Two upright plates hang under each boom arm of a ship's lifting frame and carry its joints. Design one plate. The datum is the head's pitch axis; inboard and up are positive.

- Arm underside: level, at +210, from -555 inboard.
- Pitch hub: 160 mm outside, at the datum; up to 880 kN an arm, of which the plate nearer the bearing takes 760.
- Lifting cylinder's boss: 180 mm outside, at (1455, 90); up to 890 kN an arm.
- Pitch cylinder's trunnion sleeve: 130 mm outside, at (1140, 130); up to 440 kN an arm.
- A 240 x 100 mm block is welded to one plate's face at (542, 105), tilted 12° with its outboard end low. It carries another 440 kN, 308 mm out from the plate's middle. Behind it a 280 x 40 mm tie, tilted alike, is welded between the two plates, whose middles are 140 mm apart.
- The crew must be able to pin and lash the boom for sea.
- Salt spray; 40 a year.

One long plate joins all three bearings, so the cylinders' forces meet in it and the arm sees only their sum. It is cut from 20 mm S355 and welded to the arm along 2285 mm.

The largest force in one hole is at the pitch hub: 760 kN on 160 x 20 mm is 238 MPa. The radius there is 140 mm, which leaves 60 mm of steel. At the lifting cylinder's boss, half of 890 kN on 180 x 20 mm is 124 MPa, and a 115 mm radius leaves 25 mm.

The welded block loads its plate harder still, as it overhangs. The tie makes the two plates share its moment, so the near one takes 440 x (308 + 140) / 140 = 1408 kN and the other 968 kN the opposite way. Round the block, 680 x 20 mm of plate takes the 1408 kN with 104 MPa. Without the tie the plate would fold.

Between the pitch hub and the lifting cylinder's boss the lower edge runs level at +35, which keeps 30 mm under the trunnion sleeve. Towards the pitch hub it falls away, and the welded block finds room there. Boss holes are 0.2 mm over size for welding.

A 60 mm hole takes the stowing pin and a 40 mm one a lashing. Both are chamfered, as is the outline.

CAD program (FreeCAD, mm):

```python
"""Boom bracket. The origin is the knuckle, the boom's pivot on the leg: 2730 inboard of the head's pitch axis and 370 above it."""

import math
import FreeCAD as App
import Part
from FreeCAD import Vector


class Round(tuple):
    """A lug (x, y, r): an outline wraps this circle."""


PITCH_AT = (-2730, -370)  # from the knuckle
PLATE = 20
SEAM = 0.2  # a cut hole is this much wider than the boss that is welded into it
EDGE_BREAK = 0.5  # plates too long to be tumbled have their cut edges ground off
BOSS_D = 180
LUG_R = 115
ARM_H = 400  # the box section's height
ARM_RISE = 40
ARM_ROOT, ARM_LENGTH = -295, 2990
ARM_TIP = ARM_ROOT - ARM_LENGTH
ARM_BOTTOM = ARM_RISE - ARM_H / 2
BOOM_LUG, PITCH_BASE = (-1275, -280), (-1590, -240)
PITCH_HUB_D = 160
BRACKET = ((ARM_TIP + 10, ARM_BOTTOM), Round((*PITCH_AT, 140)), (-2085, -335, 400), (-1450, -335, 100), Round((*BOOM_LUG, LUG_R)), (-990, ARM_BOTTOM))
STOW_HOLE, LASHING_HOLE, LASHING_D = (-2430, -225, 60), (-2450, -340), 40
PITCH_SLEEVE_D = 130


def outline(*points):
    """A face, anticlockwise through (x, y) corners, (x, y, r) rounded corners and Round lugs."""
    centres = [Vector(p[0], PLATE / 2, p[1]) for p in points]
    radii = [p[2] if isinstance(p, Round) else 0 for p in points]
    normals = []
    for k, centre in enumerate(centres):
        way = centres[(k + 1) % len(points)] - centre
        normals.append(math.atan2(way.z, way.x) - math.acos((radii[k] - radii[(k + 1) % len(points)]) / way.Length))

    def rim(centre, r, turn):
        return centre + Vector(math.cos(turn), 0, math.sin(turn)) * r

    arcs = []  # start, middle and end at each point
    for k, normal in enumerate(normals):
        centre, r = centres[k], radii[k]
        wrap = (normal - normals[k - 1]) % math.tau
        if len(points[k]) == 3 and not isinstance(points[k], Round):
            wrap = math.remainder(wrap, math.tau)
            r = math.copysign(points[k][2], wrap)  # negative in a hollow corner
            centre = rim(centre, -r / math.cos(wrap / 2), normal - wrap / 2)
        arcs.append([rim(centre, r, turn) for turn in (normal - wrap, normal - wrap / 2, normal)])

    edges = []
    for k, (start, middle, end) in enumerate(arcs):
        if len(points[k]) == 3:
            edges.append(Part.Arc(start, middle, end).toShape())
        edges.append(Part.LineSegment(end, arcs[(k + 1) % len(points)][0]).toShape())
    return Part.Face(Part.Wire(edges))


def hole(d, centre):
    return Part.makeCylinder(d / 2, PLATE + 2, Vector(centre[0], -PLATE / 2 - 1, centre[1]), Vector(0, 1, 0))


def break_edges(plate):
    """Chamfers the outline and the holes on both faces of a plate."""
    return plate.makeChamfer(EDGE_BREAK, [e for e in plate.Edges if e.BoundBox.YLength < PLATE / 2])


def make_boom_bracket():
    part = outline(*BRACKET).extrude(Vector(0, -PLATE, 0))
    part = part.cut(hole(STOW_HOLE[2], STOW_HOLE[:2]))
    part = part.cut(hole(LASHING_D, LASHING_HOLE))
    part = break_edges(part)
    # the holes for welded bosses keep their sharp edges
    part = part.cut(hole(BOSS_D + SEAM, BOOM_LUG))
    part = part.cut(hole(PITCH_HUB_D + SEAM, PITCH_AT))
    part = part.cut(hole(PITCH_SLEEVE_D + SEAM, PITCH_BASE))
    return part


result = make_boom_bracket()
Part.show(result)
```
